On a tape machine, the tape's front edge must be carried where a sprocket pulls the other edge. We need the wheel for it, 200 a year.

It turns with a 9.97 mm steel shaft by a 3 mm key whose top is 6.2 mm from the axis, and slides 64 mm along both as the tape width changes. Measure outward from the tape's edge. The tape's underside runs 31.8 mm from the axis; tape and film are 0.4 mm thick, with 0.2 mm of side play. A sprung roller (6 N) covers -1.75 to 3.25 and should run on the wheel, not on the tape, 32.2 mm from the axis.

The wheel sits in a 76 mm recess with its floor at 3.75. Behind that are a 23 mm hole, a bearing face at 5.75 (its inner ring is 19.9 mm outside), and a clamping collar of 15 mm bore that ends at 19.75. The wheel must also set 1.5 mm further outward, for wide pockets.

Sliding dry on a steel shaft and key decides the material: brass, which doesn't gall on steel and turns easily. It is nickel-plated outside only: nickel can gall on steel, so bore and keyway are plugged in the bath and stay bare brass. The hub's diameter is measured over the nickel.

The rim has two steps. A seat of 63.4 mm diameter and 2.35 mm width lies 0.1 mm under the tape; it gives the edge 2.15 mm to lie on, plus the side play. Beside it a land of 64.4 mm diameter and 1.65 mm width takes the roller, so its 6 N doesn't press on the tape, and the step closes in the tape's edge.

The rim is 4 mm thick in all. Set 1.5 mm outward, it still clears the recess floor by 0.4 mm. A 19.5 mm shoulder then meets the bearing and ends the setting.

The hub is 14.98 mm, to slide in the collar. Seat, land, hub and the 10.03 mm bore are turned in one chucking, so they run true; the 3.06 mm keyway is broached right through.

The model, in FreeCAD:

```python
"""Support wheel. Its seat carries the front edge of the tape. The sprung roller runs on the raised land beside that, which shuts the edge in and keeps the roller off the tape.
z = 0 is the rim's inner face, 2.15 mm inward of the tape's edge, and z points outward."""

import FreeCAD as App
import Part
from FreeCAD import Vector

BEARING = {"685": (5, 6.9, 11, 5), "688": (8, 10.6, 16, 5), "698": (8, 11.5, 19, 6), "6900": (10, 13.8, 22, 6),
           "6001": (12, 17.1, 28, 8), "6803": (17, 19.9, 26, 5)}  # bore, inner ring, outside, width
RUN = 0.03
SLIP = 0.02
TAPE_W = 24
TAPE_T = 0.3
HOLE_Y = 11.5
TAPE_EDGE = HOLE_Y + 1.75  # the perforated edge stays here at every width
TAPE_FRONT = TAPE_EDGE - TAPE_W
TRACK_PLAY = 0.2  # each side
FILM_T = 0.1
RAIL_IN = 9.5
RAIL_T = 12
RAIL_TOP = 218
RAIL_OUT = RAIL_IN + RAIL_T
LEDGE = RAIL_TOP - 0.7
LEDGE_IN = 10.1
STRIP_T = 1.5
AXIS_Z = 185.5  # height of the wheel's shaft
INDEX_D = 10
WHEEL_D = 63.4
WHEEL_IN = LEDGE_IN
WHEEL_T = 4
WHEEL_REACH, WHEEL_HUB_D, WHEEL_SHOULDER_D, WHEEL_COLLAR_L = STRIP_T, 15, 19.5, 9  # WHEEL_REACH: the wheel is drawn this much further under the tape than at its outermost setting
WHEEL_SEAT, WHEEL_LAND_D = TRACK_PLAY - TAPE_FRONT - WHEEL_IN + WHEEL_REACH, 2 * (LEDGE + TAPE_T + FILM_T - AXIS_Z)
KEYWAY_TOP = 6.4
KEYWAY_W = 3.06


def block(x0, x1, y0, y1, z0, z1):
    return Part.makeBox(x1 - x0, y1 - y0, z1 - z0, Vector(x0, y0, z0))


def revolved(*corners):
    """Revolves corners (r, z) about Z."""
    points = [Vector(r, 0, z) for r, z in corners]
    face = Part.Face(Part.makePolygon(points + points[:1]))
    return face.revolve(Vector(0, 0, 0), Vector(0, 0, 1), 360)


def keyway(z0, z1):
    return block(0, KEYWAY_TOP, -KEYWAY_W / 2, KEYWAY_W / 2, z0, z1)


seat = WHEEL_D / 2
land = WHEEL_LAND_D / 2
shoulder = WHEEL_SHOULDER_D / 2
hub = (WHEEL_HUB_D - SLIP) / 2
bore = (INDEX_D + RUN) / 2
shoulder_end = RAIL_OUT - BEARING["6803"][3] - WHEEL_IN
hub_end = RAIL_OUT + WHEEL_COLLAR_L - WHEEL_IN + WHEEL_REACH
broken = 0.2  # chamfer of the shoulders, the hub's end and the mouths of the bore

wheel = revolved(
    (seat, 0), (seat, WHEEL_SEAT),
    (land - broken, WHEEL_SEAT), (land, WHEEL_SEAT + broken), (land, WHEEL_T - broken), (land - broken, WHEEL_T),
    (shoulder, WHEEL_T), (shoulder, shoulder_end - broken), (shoulder - broken, shoulder_end),
    (hub, shoulder_end), (hub, hub_end - broken), (hub - broken, hub_end),
    (bore + broken, hub_end), (bore, hub_end - broken), (bore, broken), (bore + broken, 0))
wheel = wheel.cut(keyway(0, 25))

result = wheel
Part.show(result)
```
